A pneumatic gripper hangs from a hollow lift rod; design the piece between them, which also closes the gripper's cylinder. Heights count from its underside.

Below lies a cover plate, 50 x 76, with a 33 opening. Screws (M5) stand on 36 x 62, and 4 mm dowels at ±31 on the long centreline. A 1 mm rubber gasket, 47.4 x 53.4 with 8.2 corners and a 42 hole, goes between and should be squeezed to 0.8. A spring 32 across pushes up against a seat at height 7.

The rod is 30 outside and 16 inside. It has four radial M4 threads 9 above its end, on the diagonals, and a 4 mm key slot, open at the rod's end and 7 long, facing along the 50 side. The gripper may go on one way only.

Air at 6 bar and the spring lift the flange with up to 1,140 N, as the jaws begin to close; the rod can press down with 1,020 N. Yearly need: 120.

One piece has to be lid, spring seat and socket. I mill it from 6061 bar: a plate 50 x 76 x 9 with a hub 42 across and 18 high.

The underside has a recess 0.8 deep for the gasket, so the plate closes metal to metal and the rubber is always squeezed the same. Four M5 screws share the 1,140 N, about 285 N each. In the middle a pocket of 33 takes the spring up to height 7.

The hub is bored to 30, down to height 9. Only 2 mm of floor is left between rod and spring. With the rod pressing at 1,020 N, I get 6 x 1,020/(4π) x (1 - (12/16.5)²)/2² = 57 MPa at its edge, which 6061-T6 stands easily.

Four countersunk M4 screws through the 6 mm hub wall hold the rod, and a single 4 mm pin in its slot prevents wrong assembly.

The part in build123d (millimetres):

```python
"""Tool flange. z counts from the underside of the cover plate, 5 below the flange's own underside."""

import math
from dataclasses import dataclass
from build123d import *

UP = Vector(0, 0, 1)
REAR = Vector(1, 0, 0)
FAR = Vector(0, 1, 0)
HERE, CUT = Location(), Mode.SUBTRACT
ROD_D = 30
HUB_D = 42
DOWEL_TIGHT, DOWEL_FREE = -0.015, 0.02  # reamers for the two ends of a dowel
LEAD_IN, DOWEL_LEAD_IN = 0.5, 0.3
GRIP_W = 50
GRIP_TOP_L = 76
COVER_T, FLANGE_T, FLANGE_HUB, FLANGE_HOLES = 5, 9, 18, (18, 31)
FLANGE_TOP = COVER_T + FLANGE_T
GASKET_SEAT = 0.8
GASKET_PLAN = (48, 54, 8.5)
SPRING_D = 32
SPRING_SEATS, SPRING_ROOM = (-14, 12), SPRING_D + 1  # in the piston and in the tool flange
THREAD = {2.5: (0.45, 2.9, 4.5, 5.5, 2), 3: (0.5, 3.4, 5.5, 6.5, 2.5), 4: (0.7, 4.5, 7, 8, 3),
          5: (0.8, 5.5, 8.5, 10, 4), 6: (1, 6.6, 10, 11, 5), 8: (1.25, 9, 13, 15, 6)}


def spots(facing, points):
    """Places at the points, with z along facing."""
    return [Plane(origin=point, z_dir=facing).location for point in points]


def polar(radius, angle, z=0):
    return Vector(radius * math.cos(math.radians(angle)), radius * math.sin(math.radians(angle)), z)


def radial(radius, z, angles):
    """Places round the z axis that face outward."""
    return [Plane(origin=polar(radius, a, z), x_dir=UP, z_dir=polar(1, a)).location for a in angles]


def both(size):
    return (-size, size)


def within(outer, inner):
    return [a * b for a in outer for b in inner]


DIAGONALS = (45, 135, 225, 315)
OVER = Rot(180, 0, 0)


@dataclass
class Screws:
    """Like screws. Their spots lie on the tapped face, z toward the heads; grip is from there to the screw's origin."""
    name: str
    m: float
    length: float
    grip: float
    spots: list
    kind: str = "ISO4762"


SUNK = "ISO10642"
DOWEL = "ISO2338"


def grid(facing, xs, ys, zs):
    return spots(facing, [(x, y, z) for x in xs for y in ys for z in zs])


ROD_SCREWS = Screws("Rod screw", 4, 12, 5.4, radial(ROD_D / 2, 9, DIAGONALS), SUNK)
ROD_KEYS = Screws("Rod key", 4, 10, (HUB_D - ROD_D) / 2, radial(ROD_D / 2, 4, [0]), DOWEL)  # a gripper goes on one way only
FLANGE_SCREWS = Screws("Flange screw", 5, 30, FLANGE_TOP, grid(UP, *map(both, FLANGE_HOLES), [0]))  # long enough to draw the spring down
FLANGE_DOWELS = Screws("Flange dowel", 4, 16, 11, grid(UP, [0], both(FLANGE_HOLES[1]), [0]), DOWEL)


def boss(places, d, start, end, mode=Mode.ADD):
    with Locations(*within(places, [Pos(0, 0, (start + end) / 2)])):
        Cylinder(d / 2, abs(end - start), mode=mode)


def hole(places, d, start, end):
    boss(places, d, start, end, CUT)


def lead_in(places, d, size=LEAD_IN):
    """A chamfer on the mouth of a bore below each place."""
    with Locations(*within(places, [Pos(0, 0, -size / 2)])):
        Cone(d / 2, d / 2 + size, size, mode=CUT)


def seat(place, d, depth):
    """A bore below the place, with its lead-in."""
    hole([place], d, -depth, 0)
    lead_in([place], d)


def outline(plane, corners):
    """A sketch through corners (u, v) or (u, v, radius)."""
    with BuildSketch(plane) as sketch:
        Polygon(*[corner[:2] for corner in corners], align=None)
        for u, v, radius in (corner for corner in corners if len(corner) == 3 and corner[2]):
            fillet(sketch.vertices().sort_by_distance((u, v, 0))[0], radius)
    return sketch.sketch


def prism(axis, corners, start, end, mode=Mode.ADD):
    """An outline extruded along "x" (corners in y, z), "y" (x, z) or "z" (x, y)."""
    plane, way = {"x": (Plane.YZ, REAR), "y": (Plane.XZ, FAR), "z": (Plane.XY, UP)}[axis]
    extrude(outline(Plane(way * start, plane.x_dir, plane.z_dir), corners), end - start, dir=way, mode=mode)


def oblong(u, v, radius=0):
    return [(u[0], v[0], radius), (u[1], v[0], radius), (u[1], v[1], radius), (u[0], v[1], radius)]


def seen(screws, units, piece):
    """The spots of screws that are laid out in the units, as a piece at its own place has them."""
    return within([piece.inverse()], within(units, screws.spots))


def clear(screws, thick, units=(HERE,), piece=HERE, start=0):
    """Clearance holes up to thick above the tapped face, with the counterbore or countersink of the heads."""
    places, (_, wide, _, counterbore, _) = seen(screws, units, piece), THREAD[screws.m]
    hole(places, wide, start, thick)
    if screws.kind == SUNK and thick >= screws.grip:
        rim = 1.12 * screws.m + thick - screws.grip
        with Locations(*within(places, [Pos(0, 0, thick - (rim - wide / 2) / 2)])):
            Cone(wide / 2, rim, rim - wide / 2, mode=CUT)
    elif thick > screws.grip:
        hole(places, counterbore, screws.grip, thick)


def ream(dowels, side, units=(HERE,), piece=HERE, through=None):
    """Reamed holes for dowels, with a lead-in: free above (1) the joint face, tight below (-1) it."""
    places, d = within(seen(dowels, units, piece), [OVER if side > 0 else HERE]), dowels.m + (DOWEL_FREE if side > 0 else DOWEL_TIGHT)
    depth = through or (dowels.grip if side > 0 else dowels.length - dowels.grip) + 1
    hole(places, d, -depth, 0)
    lead_in(places, d, DOWEL_LEAD_IN)
    if not through:
        hole(places, dowels.m - 0.2, -depth - 0.5, -depth)


def pin_hole(pins, start, mouth, units=(HERE,)):
    """Tight holes for cross pins that are pressed in from outside."""
    places = seen(pins, units, HERE)
    hole(places, pins.m + DOWEL_TIGHT, start, mouth)
    lead_in(within(places, [Pos(0, 0, mouth)]), pins.m + DOWEL_TIGHT, pins.m / 10)


def gripper_plan(start, end):
    prism("z", oblong(both(GRIP_W / 2), both(GRIP_TOP_L / 2), 2), start, end)


def gasket_plan(play=0):
    wide, long, radius = GASKET_PLAN
    return oblong(both(wide / 2 - play), both(long / 2 - play), radius - play)


with BuildPart() as flange:
    gripper_plan(FLANGE_TOP - FLANGE_T, FLANGE_TOP)
    boss([HERE], HUB_D, FLANGE_TOP, FLANGE_TOP + FLANGE_HUB)
    seat(Pos(0, 0, FLANGE_TOP + FLANGE_HUB), ROD_D, FLANGE_HUB)
    clear(ROD_SCREWS, (HUB_D - ROD_D) / 2, [Pos(0, 0, FLANGE_TOP)], start=-1)
    clear(FLANGE_SCREWS, FLANGE_TOP)
    ream(FLANGE_DOWELS, 1, [Pos(0, 0, COVER_T)], through=FLANGE_T)
    pin_hole(ROD_KEYS, -1, ROD_KEYS.grip, [Pos(0, 0, FLANGE_TOP)])
    prism("z", gasket_plan(), COVER_T, COVER_T + GASKET_SEAT, CUT)
    seat(Pos(0, 0, COVER_T + GASKET_SEAT) * OVER, SPRING_ROOM, SPRING_SEATS[1] - COVER_T - GASKET_SEAT)

result = flange.part
```
